Below a robot's screwdriver, a vacuum nozzle must stand exactly on the bit's axis, and this piece holds it there. The head's back plate lies 48 mm behind that axis and offers, on one line 8 mm above the piece's underside, M4 threads at 17 mm and fixed 3 mm dowels, standing out 4 mm, at 10.5 mm to each side. The nozzle unit has a neck of 12.97 mm, 16 mm long, which enters from below up to a shoulder 23 mm across and must come out for cleaning without disturbing the alignment. The nozzle's spring and screw contact press upward with about 8 N, and 300 pieces a year are needed.

With 8 N on it, this is a matter of position. One milled piece in 6061-T6 has a flange against the plate and an arm out to the axis. The 13 mm seat is reamed in the set-up that cuts the flange, and the dowel holes are placed from that seat, so the error from bit to nozzle stays small.

The height is 16 mm, the full length of the neck, which guides it well at 0.03 mm clearance. The arm is 18 mm wide and leaves 2.5 mm beside the seat. A wider arm would crowd the screws: their 7 mm heads start 13.5 mm off centre, and the fillet at the arm's root ends at 12.5.

The flange is 45 mm wide and 8 mm thick. In front of the seat 5 mm of metal carry an M4 set screw, which holds the neck. To clean the nozzle the fitter loosens that one screw, and the bracket stays on its dowels.

The part in FreeCAD (millimetres):

```python
"""Nozzle bracket."""

import FreeCAD as App
import Part
from FreeCAD import Vector

CLEAR = {3: 3.4, 4: 4.5, 5: 5.5, 6: 6.6, 8: 9}
LEAD_IN = 0.4
PRESS = 0.02  # the dowel holes are this much wider than the dowels, so that the bracket slips on


def grid(firsts, seconds):
    return [(a, b) for a in firsts for b in seconds]


def pair(half, middle=0):
    return (middle - half, middle + half)


def shifted(pattern, a, b=0):
    return [(p + a, q + b) for p, q in pattern]


FLOOR_DEPTH, FLOOR_T = 30, 8
MOTOR_FACE = -FLOOR_DEPTH - FLOOR_T
X_LEVEL_Y = 430
ARM_REACH = 30
Z_LEVEL_Y = X_LEVEL_Y - ARM_REACH + MOTOR_FACE
Z_POST_H = 23
PLATE_T = 8
BIT_Y = 275
TOOL_BACK = Z_LEVEL_Y - Z_POST_H - PLATE_T - BIT_Y
TOOL_FACE = TOOL_BACK - PLATE_T
TOOL_Z = (-143, 48)
HEAD_DOWEL_D = 3
NOZZLE_ARM_W, NOZZLE_FLANGE_W, NOZZLE_ARM_H, NOZZLE_ARM_FRONT, NOZZLE_ARM_BEVEL = 18, 45, 16, -11.5, 5
NOZZLE_SCREWS, NOZZLE_DOWELS = [grid(pair(x), [TOOL_Z[0] + NOZZLE_ARM_H / 2]) for x in (17, 10.5)]
NOZZLE_SET_Z = TOOL_Z[0] + 5.5
NECK_D = 13


def normal(way):
    return Vector(*[(name == way[1]) * int(way[0] + "1") for name in "XYZ"])


def face(way, level, pattern):
    """Places on a face that looks toward way; the pattern gives the other two coordinates in the order x, y, z."""
    k = "XYZ".index(way[1])
    return [(Vector(*p[:k], level, *p[k:]), normal(way)) for p in pattern]


def drill(shape, places, d, depth):
    return shape.cut([Part.makeCylinder(d / 2, depth, point, out * -1) for point, out in places])


def sink(shape, places, d, mouth):
    return shape.cut([Part.makeCone(mouth / 2, d / 2, (mouth - d) / 2, point, out * -1) for point, out in places])


def ream(shape, places, d, depth):
    shape = drill(shape, places, d, depth)
    return sink(shape, places, d, d + 2 * LEAD_IN)


def ream_blind(shape, places, d, depth):
    """The drill goes a little deeper than the reamer."""
    shape = ream(shape, places, d, depth)
    return drill(shape, places, round(d - 0.2, 1), depth + 1.5)


def mirrored(half):
    """The points of an outline that is alike to the left and right, from those of its right half."""
    return [*half, *[(-x, y) for x, y in reversed(half)]]


def round_corners(shape, x, y, radius):
    """Rounds the upright edges at x and -x."""
    edges = []
    for e in shape.Edges:
        c = e.CenterOfMass
        if abs(abs(c.x) - x) < 0.01 and abs(c.y - y) < 0.01 and abs(c.z - NOZZLE_ARM_H / 2) < 0.01:
            edges.append(e)
    return shape.makeFillet(radius, edges)


flange, half = TOOL_FACE - PLATE_T, NOZZLE_ARM_W / 2
points = [Vector(x, y, 0) for x, y in mirrored([(NOZZLE_FLANGE_W / 2, TOOL_FACE), (NOZZLE_FLANGE_W / 2, flange), (half, flange),
                                                (half, NOZZLE_ARM_FRONT + NOZZLE_ARM_BEVEL),
                                                (half - NOZZLE_ARM_BEVEL, NOZZLE_ARM_FRONT)])]
part = Part.Face(Part.makePolygon(points + points[:1])).extrude(Vector(0, 0, NOZZLE_ARM_H))
part = round_corners(part, NOZZLE_FLANGE_W / 2, flange, 1)
part = round_corners(part, half, flange, 3.5)

part = ream(part, face("-Z", 0, [(0, 0)]), NECK_D, NOZZLE_ARM_H)
part = drill(part, face("+Y", TOOL_FACE, shifted(NOZZLE_SCREWS, 0, -TOOL_Z[0])), CLEAR[4], PLATE_T)
part = ream_blind(part, face("+Y", TOOL_FACE, shifted(NOZZLE_DOWELS, 0, -TOOL_Z[0])), HEAD_DOWEL_D + PRESS, 4.5)
part = drill(part, face("-Y", NOZZLE_ARM_FRONT, [(0, NOZZLE_SET_Z - TOOL_Z[0])]), 4, -NOZZLE_ARM_FRONT)

result = part.removeSplitter()
Part.show(result)
```
